One end of an underwater vehicle's dry electronics tube needs a closure that lets every lead through, at 1 MPa outside and in salt water; 3,000 are made a year. The tube is 88.9 mm outside, and from its end face its bore is 85.8 mm for 7.5 mm, then tapers to a sealing land of 84.5 mm from 9.5 to 21.5, with four 3.2 mm screw holes at 45° to the vertical, 4.5 mm in. Fourteen M8 × 1 and two M10 × 1 fittings, with 11 and 13 mm heads and 15 mm threads, need room for a socket spanner; outside, a frame pulling up to 1,275 N, aft or upward and 133 mm behind the closure's outer face, is held by M5 bolts 31 mm above and below the centre, and inside, a bracket by two M3 screws 9 mm apart, 5 mm above it. The frame also carries a zinc anode, which must be in electrical contact with the closure and the tube, under 1 ohm.

Sixteen fittings decide the face. I put them on rings of 15.5 and 31 mm radius, where neighbours stand at least 15.5 mm apart, enough for the spanner. The two M5 bolts fill the gaps in the outer ring.

The plate is 15 mm thick, so the fittings' threads engage fully. It rests on the tube's end, about 43.7 mm from the centre. Without holes its stress would be 1.24 × 1 × 43.7² / 15² = 10.5 MPa. The holes leave about half the metal between them, so I count on 21 MPa. The M5 and M3 holes are blind and can't leak.

A spigot of 84.4 mm fits the tube's land and carries two grooves, 81.3 mm across, for 2 mm O-rings. The gap is 1.6 mm, a 20 % squeeze. The radial M3 screws lie outside the seals. An upward pull's 170 N·m puts about 1.1 kN on each lower one.

The cap is turned from 6061-T6 bar, drilled and tapped, then hard anodised against salt water. The lands under the frame and the threads of the M5 and radial M3 screws are masked and stay bare: through them, and serrated washers under the screws' heads, the anode guards cap and tube. These joints are made up with conductive zinc paste and sealed over.

The model, in build123d:

```python
"""Rear cap. z = 0 is its outer face, and z runs into the tube, whose end face lies at z = 4; y points up."""

import math
from build123d import *

SIDES = (1, -1)  # port, starboard
Z = Vector(0, 0, 1)
DRAFT = 1.0
TUBE_D = 88.9
SEAT_D = 84.5
RELIEF_D, RELIEF_L, SEAT_LEAD = 85.8, 7.5, 2  # the O-rings pass the screw holes unsqueezed, then meet an 18 degree lead-in
CAP_FLANGE, SPIGOT_D, SPIGOT_L, CAP_PLATE, CAP_ROOM_D = 4, 84.4, 20.5, 15, 76
GROOVE_D, GROOVE_W, GROOVES = 81.3, 2.65, (10.5, 15)  # O-rings 80 x 2, from the flange
CAP_SCREW_AT, CAP_SCREW_ANGLES, CAP_SCREW_TAPPED, CAP_SCREW_DRILLED = 4.5, (45, 135, 225, 315), 7.4, 8.8
GLAND_PITCH = 15.5
TRAY_SCREWS = [(-4.5, 5), (4.5, 5)]
TRAY_TAPPED = 7
TRAY_DRILLED = 9
FRAME_BOLT_Z, FRAME_TAPPED, FRAME_DRILLED = 2 * GLAND_PITCH, 8.5, 10.5


def tan(angle):
    return math.tan(math.radians(angle))


def sin(angle):
    return math.sin(math.radians(angle))


def cos(angle):
    return math.cos(math.radians(angle))


def peg(d, z0, z1, x=0, y=0, draft=DRAFT):
    """A round pin, d across at z0, that narrows towards z1 (or widens, if the draft is negative)."""
    foot, high = Plane((x, y, z0), z_dir=(0, 0, z1 - z0)), abs(z1 - z0)
    return Solid.make_cone(d / 2, d / 2 - high * tan(draft), high, foot) if draft else Solid.make_cylinder(d / 2, high, foot)


def radial(angle, r, z):
    """A frame on a circle about z, whose own z points outward."""
    return Plane((r * cos(angle), r * sin(angle), z), (0, 0, 1), (cos(angle), sin(angle), 0))


def turned(profile):
    """A body of revolution about z from (radius, z) corners."""
    return Solid.revolve(Face(Wire.make_polygon([(r, 0, z) for r, z in profile])), 360, Axis.Z)


def gland_at(ring, angle, side=1):
    """A place on the rear cap's inner (1) or outer (2) ring, at an angle above the level."""
    return (side * ring * GLAND_PITCH * cos(angle), ring * GLAND_PITCH * sin(angle))


GLANDS = {**{(name, s): gland_at(ring, angle, s) for s in SIDES for name, ring, angle in (("front", 1, -30), ("middle", 2, -30), ("rear", 2, -60), ("lamp", 2, 30))},
          "tether": gland_at(2, 60, -1), "top port": gland_at(2, 60), "belly port": gland_at(1, 30), "card port": gland_at(1, 30, -1)}
PACK_GLANDS = [gland_at(2, 0, s) for s in SIDES]
SENSOR_AT, VENT_AT = gland_at(1, 90), gland_at(1, -90)
FRAME_BOLTS = [(0, s * FRAME_BOLT_Z) for s in SIDES]
CAP_BREAK = 0.5


def spigot(z0, way):
    """A cap's outside from its flange at z0: a step that fills the tube's relief, the seals' land, and a lead-in."""
    r, step = SPIGOT_D / 2, (SPIGOT_D + RELIEF_D - SEAT_D) / 2
    return [(r, z0 + way * z) for r, z in ((TUBE_D / 2, 0), (step, 0), (step, RELIEF_L - 0.3), (r, RELIEF_L + SEAT_LEAD - 0.3), (r, SPIGOT_L - 0.8), (r - 0.8, SPIGOT_L))]


REAR_CAP_PROFILE = [(0, 0), (TUBE_D / 2 - CAP_BREAK, 0), (TUBE_D / 2, CAP_BREAK), *spigot(CAP_FLANGE, 1), (CAP_ROOM_D / 2, CAP_FLANGE + SPIGOT_L),
                    (CAP_ROOM_D / 2, CAP_PLATE), (0, CAP_PLATE)]


def tapped(frame, d, core, depth, drilled):
    """A blind tapped hole that goes into the frame's -z."""
    return [frame * peg(d, 0, -depth, draft=0), frame * peg(core, 0, -drilled, draft=0)]


def cap_grooves(z0, way):
    return [turned([(GROOVE_D / 2, a), (TUBE_D / 2, a), (TUBE_D / 2, a + way * GROOVE_W), (GROOVE_D / 2, a + way * GROOVE_W)]) for a in (z0 + way * g for g in GROOVES)]


def cap_screw_holes(z):
    return [hole for a in CAP_SCREW_ANGLES for hole in tapped(radial(a, RELIEF_D / 2, z), 3, 2.5, CAP_SCREW_TAPPED, CAP_SCREW_DRILLED)]


with BuildPart() as cap:
    with BuildSketch(Plane.XZ):
        Polygon(*REAR_CAP_PROFILE, align=None)
    revolve(axis=Axis.Z)
    add([*cap_grooves(CAP_FLANGE, 1), *cap_screw_holes(CAP_FLANGE + CAP_SCREW_AT)], mode=Mode.SUBTRACT)
    with Locations(*GLANDS.values(), SENSOR_AT, VENT_AT):
        Hole(8 / 2)  # M8 x 1
    with Locations(*PACK_GLANDS):
        Hole(10 / 2)  # M10 x 1
    add([hole for x, y in FRAME_BOLTS for hole in tapped(Plane((x, y, 0), z_dir=-Z), 5, 4.2, FRAME_TAPPED, FRAME_DRILLED)], mode=Mode.SUBTRACT)
    add([hole for x, y in TRAY_SCREWS for hole in tapped(Plane((x, y, CAP_PLATE)), 3, 2.5, TRAY_TAPPED, TRAY_DRILLED)], mode=Mode.SUBTRACT)

result = cap.part
```
